The rear half of a drone's camera head closes over two camera modules that give off about 2.3 W together.

Datum: the middle of the tilt axis; x along it, y aft, z up.

- It meets the front half at y 3.5, on an outline 31 mm wide that runs from z -20.4 to 20.
- The front half's wall has its inner face at y -6.6 and is 1.4 mm thick. M1.6 x 4 screws come through it from the front at (±11, ±9.5), and they hold the halves together.
- The modules, each 17 wide and 14.6 high, are centred at z 7.3 and -9.3 and reach back to y 8.4.
- The head swings in a fork, so everything must stay within 24 mm of the tilt axis.
- The head weighs about 45 g and sees up to 4 g in flight, in dry air.
- Yearly need: 300,000.

Heat and the swing decide this part. A domed cover keeps within about 22.5 mm of the tilt axis: it narrows from the full outline to 62% of the width and 36% of the height at y 21.3.

Aluminium A380 spreads the cameras' heat, takes M1.6 threads and can be die-cast thin, so the wall is about 1.2 mm. Twelve slots, about 1.5 to 2 mm wide, half above and half below, let warm air out. They are drawn with the mould and need no slides.

The screws are short, so four posts, 3.4 mm across, reach forward to the front wall at y -6.6. Each screw passes the 1.4 mm wall and enters its post by 2.6 mm. The posts leave at least 0.4 mm beside the modules. Webs 1.8 mm thick tie them to the side walls. The threads are tapped after casting.

The part in CadQuery (millimetres):

```python
"""Head back."""

import math
import cadquery as cq

WALL = 1.2
HEAD_HALF = 15.8
LAND_H = 0.3
HEAD_Y = (-8, 3.5)
HEAD_BACK_Y = 21.3


def tan(degrees):
    return math.tan(math.radians(degrees))


def mitres(points):
    """For each corner of a polygon, the step that moves both its sides inward by 1."""
    inward = [cq.Vector(a.z - b.z, 0, b.x - a.x).normalized() for a, b in zip(points, points[1:] + points[:1])]
    return [(a + b) * (1 / (1 + a.dot(b))) for a, b in zip(inward[-1:] + inward, inward)]


def outline(corners, y, inset=0):
    """A closed wire at y through corners (x, z, radius), moved inward by inset."""
    points = [cq.Vector(x, y, z) for x, z, _ in corners]
    points = [p + step * inset for p, step in zip(points, mitres(points))]
    ends = []
    for c, before, p, after in zip(corners, points[-1:] + points, points, points[1:] + points[:1]):
        u, v = (before - p).normalized(), (after - p).normalized()
        half, middle = u.getAngle(v) / 2, (u + v).normalized()
        r = max(c[2] - inset, 0.3) if c[2] else 0
        r = min(r, 0.49 * math.tan(half) * min((before - p).Length, (after - p).Length))
        reach = r / math.tan(half)
        ends.append((p + u * reach, p + middle * (r / math.sin(half) - r), p + v * reach, r))
    edges = []
    for (a, m, b, r), following in zip(ends, ends[1:] + ends[:1]):
        if r:
            edges.append(cq.Edge.makeThreePointArc(a, m, b))
        edges.append(cq.Edge.makeLine(b, following[0]))
    return cq.Wire.assembleEdges(edges)


def prism(corners, y0, y1, taper):
    """The outline at y0 drawn to y1, narrowing by the draft angle taper."""
    return cq.Solid.makeLoft([outline(corners, y0), outline(corners, y1, (y1 - y0) * tan(taper))], True)


def centred(x, z, w, h, r=0):
    return [
        (x - w / 2, z - h / 2, r),
        (x + w / 2, z - h / 2, r),
        (x + w / 2, z + h / 2, r),
        (x - w / 2, z + h / 2, r),
    ]


def pairs(places):
    return [(side * x, z) for x, z in places for side in (1, -1)]


def head_outline():
    """The camera head seen from the front, at its widest."""
    x = HEAD_HALF - LAND_H
    half = [(11.6, -20.4, 4), (x, -11, 8), (x, 12, 8), (12.6, 20, 4)]
    return half + [(-x, z, r) for x, z, r in half[::-1]]


HEAD_SCREWS = pairs([(11, 9.5), (11, -9.5)])


def head_dome(wall=0.0):
    rows = [
        (HEAD_Y[1] - bool(wall), 1, 1),
        (8, 0.985, 0.96),
        (13, 0.92, 0.84),
        (18, 0.8, 0.6),
        (HEAD_BACK_Y - wall, 0.62, 0.36),
    ]
    wires = [
        outline(
            [(x * across, z * high, r * high) for x, z, r in head_outline()],
            y,
            wall * (1.05 + (1 - high) * 0.8),
        )
        for y, across, high in rows
    ]
    return cq.Workplane(obj=cq.Solid.makeLoft(wires))


def head_vents():
    places = pairs([(x, z) for x in (1.45, 4.35, 7.25) for z in (12.4, -12.7)])
    return [prism(centred(x, z, 1.3, 7.6, 0.6), 10, 24, -2) for x, z in places]


back = head_dome().cut(head_dome(WALL))

reach = head_dome(WALL / 2).union(
    cq.Workplane("XY", origin=(-13.2, HEAD_Y[0], -13)).box(
        26.4, HEAD_Y[1] + 1 - HEAD_Y[0], 26, centered=False
    )
)

boss_y = HEAD_Y[0] + 1.4
boss_h = 24 - boss_y
for x, z in HEAD_SCREWS:
    boss = cq.Solid.makeCone(
        1.7, 1.7 + boss_h * tan(1.5), boss_h, cq.Vector(x, boss_y, z), cq.Vector(0, 1, 0)
    )
    back = back.union(cq.Workplane(obj=boss).intersect(reach))

for x, z in HEAD_SCREWS:
    rib = prism(centred(x * 1.3, z, 6.6, 1.8), HEAD_Y[1] + 0.4, 24, -2)
    back = back.union(cq.Workplane(obj=rib).intersect(reach))

for vent in head_vents():
    back = back.cut(cq.Workplane(obj=vent))

screw_holes = (
    cq.Workplane("XZ", origin=(0, -9, 0))
    .pushPoints(HEAD_SCREWS)
    .circle(1.6 / 2)
    .extrude(-(9 - 0.6))
)

result = back.cut(screw_holes)
```
